A lift's carriage must not turn, because its bellows tolerates only half a degree. Design the plate that runs in the frame's anodised aluminium window, 42 mm wide, and also carries the live terminals. It travels 57 mm a stroke, 6 million times, without grease.

The window's walls reach from 20 to 39 mm off the lift's axis; the carriage's face is at 31. Heights are from the carriage's ledge, which the plate stands on; the carriage ends at 95. Its face has M4 threads 10 mm either side of centre at 4.5 and 90.5, a 3 mm pin 12 left at 70, and a wire channel that ends on centre at 77, for two 2.6 mm leads.

The terminal block, 16 × 42, is centred 7 left at 34. Its live pins, up to 5.8 across, are 14 apart, its M3 screws 33. Expect 25 K of warming. Make 200 a year.

Acetal slides dry on anodised aluminium and insulates the terminals, so one milled plate serves for both. It is 95 mm long and 8 mm thick, which fills the depth from the carriage's face to the window's outer edge.

The width is 41.75 mm. The 0.25 mm of play lets the carriage turn about 0.2° each way, under the half degree allowed. Warming by 25 K widens the plate by about 0.12 mm, so it still runs free. Both running edges are cut from one zero, and the corners have 2 mm chamfers.

Four 4.5 mm holes take the M4 screws. Since these have play, a 3.03 mm hole on the pin locates the plate. The live pins pass through 6 mm holes, with plastic all round, and the block's M3 screws hold in the plate itself. The leads come through a 9 mm hole, which leaves room for a grommet.

The model, in CadQuery:

```python
"""Slider."""

import cadquery as cq

clearance = {3: 3.4, 4: 4.5, 5: 5.5, 6: 6.6}
dowel_slip = 3.03
side_window = 42
carriage_z, carriage_l = 73, 115
ledge_l = 20
wire_z, wire_hole = 170, 9
slider_t, slider_play, slider_chamfer = 8, 0.25, 2
slider_z, slider_l = carriage_z + ledge_l, carriage_l - ledge_l
slider_screws = [(y, z) for z in (97.5, 183.5) for y in (-10, 10)]
slider_dowel = (-12, 163)
terminal_y = -7
terminal_z = 127
pole_pitch, terminal_screw_pitch, pin_hole = 14, 33, 6
poles = [(terminal_y, terminal_z + way * pole_pitch / 2) for way in (1, -1)]
terminal_screws = [(terminal_y, terminal_z + way * terminal_screw_pitch / 2) for way in (1, -1)]

slider = (
    cq.Workplane("XY")
    .box(side_window - slider_play, slider_l, slider_t, centered=(True, False, False))
    .edges("|Z")
    .chamfer(slider_chamfer)
)
for d, places in ((clearance[4], slider_screws), (3, terminal_screws), (pin_hole, poles), (wire_hole, [(0, wire_z)]), (dowel_slip, [slider_dowel])):
    slider = (
        slider.faces(">Z")
        .workplane(origin=(0, 0, 0))
        .pushPoints([(y, z - slider_z) for y, z in places])
        .hole(d)
    )

result = slider
```
